Needed: the rim of a driven robot wheel, 600 a year. Distances run outward along the axle from the suspension arm's face.
- Two 61820 bearings (100 × 125 × 13) lie from 30 to 56. Their outer rings turn with the wheel, and the inner rings stand against a 110 mm shoulder at 30. A spacer ring, 124.8 mm outside, lies in the same bore from 56 to 67, between the outer rings and the drive flange.
- A 110 × 130 × 8 shaft seal lies from 18 to 26.
- A drive flange, 158 mm in diameter, lies from 67 to 77 and has six M6 screws on a 140 mm circle. It brings up to 120 N m.
- A 188 mm cap lies on the face at 77, with six M3 screws on a 169 mm circle.
- A polyurethane tread is moulded round the rim, 200 mm outside, from 18 to 77.
- The wheel carries 4.7 kN and up to 700 N sideways, on dry concrete.

Everything here is concentric, so the rim is turned from C45 hollow bar, with both bearing seats bored in one chucking. The outer rings turn under their load and would creep in a loose seat, so the bore is 124.97 mm, a light press fit.

A 4 mm wide shoulder with a 120 mm bore stops the bearings on one side and the seal on the other, and clears the 110 mm inner shoulder. At the outer end a 158 mm recess, 10 mm deep, centres the drive flange. Its six M6 threads are 13 mm deep. Each screw has to hold only 120 / 0.07 / 6 = 290 N by friction.

The outside is 184 mm, which leaves 8 mm of tread. Drive torque and side force try to shear the tread off, so four grooves, 4 mm wide and 2 deep, lock it sideways, and the surface is knurled and primed for the torque. The six M3 threads for the cap fit in the ring outside the recess.

CAD program (build123d, mm):

```python
"""Wheel rim."""

import math
from build123d import *

PITCH = {3: 0.5, 4: 0.7, 5: 0.8, 6: 1, 8: 1.25, 10: 1.5, 12: 1.75, 16: 2}
LEAD_IN = 0.5
RIM_D = 184
WHEEL_IN = 18
WHEEL_OUT = 77
TREAD_KEYS, TREAD_KEY = (26, 39, 52, 65), (4, 2)  # grooves that lock the tread on the rim: places; width, depth
HUB_BEARING, HUB_SEAL, BEARING_Z = (100, 125, 13), (110, 130, 8), 30  # 61820, packed with grease; DIN 3760
HUB_BORE = HUB_BEARING[1] - 0.03
HUB_SHOULDER = 120
FLANGE_D = 158
FLANGE_T = 10
FLANGE_BOLTS = 140
FLANGE_Z = WHEEL_OUT - FLANGE_T
CAP_BOLTS = 169
RIM_THREAD = 13
CAP_THREAD = 8
RIM_PROFILE = [(HUB_SEAL[1], WHEEL_IN, 1), (RIM_D, WHEEL_IN), (RIM_D, WHEEL_OUT), (FLANGE_D, WHEEL_OUT, LEAD_IN), (FLANGE_D, FLANGE_Z), (HUB_BORE, FLANGE_Z, 1), (HUB_BORE, BEARING_Z), (HUB_SHOULDER, BEARING_Z),
               (HUB_SHOULDER, WHEEL_IN + HUB_SEAL[2]), (HUB_SEAL[1], WHEEL_IN + HUB_SEAL[2])]


def polar(r, angle, centre=(0, 0)):
    return centre[0] + r * math.cos(math.radians(angle)), centre[1] + r * math.sin(math.radians(angle))


def circle_of(d, count, first=0, centre=(0, 0)):
    return [polar(d / 2, first + k * 360 / count, centre) for k in range(count)]


def broken(profile):
    """A turned profile with its chamfers worked in."""
    points = []
    for k, (d, z, *c) in enumerate(profile):
        for other in (profile[k - 1], profile[(k + 1) % len(profile)]) if c else ():
            step = Vector((other[0] - d) / 2, other[1] - z).normalized() * c[0]
            points.append((d + 2 * step.X, z + step.Y))
        points += [] if c else [(d, z)]
    return points


def half_section(profile):
    with BuildSketch(Plane.XZ) as section:
        Polygon(*[(d / 2, z) for d, z in broken(profile)], align=None)
    return section.sketch


def rod(d, z0, z1, places=((0, 0),), mode=Mode.ADD):
    with Locations(*[(x, y, min(z0, z1)) for x, y in places]):
        Cylinder(d / 2, abs(z1 - z0), align=(Align.CENTER, Align.CENTER, Align.MIN), mode=mode)


def bore(d, z0, z1, places=((0, 0),)):
    rod(d, z0, z1, places, Mode.SUBTRACT)


def blind_threads(size, z, depth, places):
    """Tapped from the face at z (downward for a positive depth), with the drill two pitches deeper."""
    bore(size, z, z - depth, places)
    bore(round(size - PITCH[size] + 0.01, 1), z, z - depth - math.copysign(2 * PITCH[size], depth), places)


def tread_keys(mode):
    wide, deep = TREAD_KEY
    for z in TREAD_KEYS:
        revolve(half_section([(RIM_D - 2 * deep, z), (RIM_D, z), (RIM_D, z + wide), (RIM_D - 2 * deep, z + wide)]), Axis.Z, mode=mode)


with BuildPart() as rim:
    revolve(half_section(RIM_PROFILE), Axis.Z)
    tread_keys(Mode.SUBTRACT)
    blind_threads(6, FLANGE_Z, RIM_THREAD, circle_of(FLANGE_BOLTS, 6))
    blind_threads(3, WHEEL_OUT, CAP_THREAD, circle_of(CAP_BOLTS, 6, 30))

result = rim.part
```
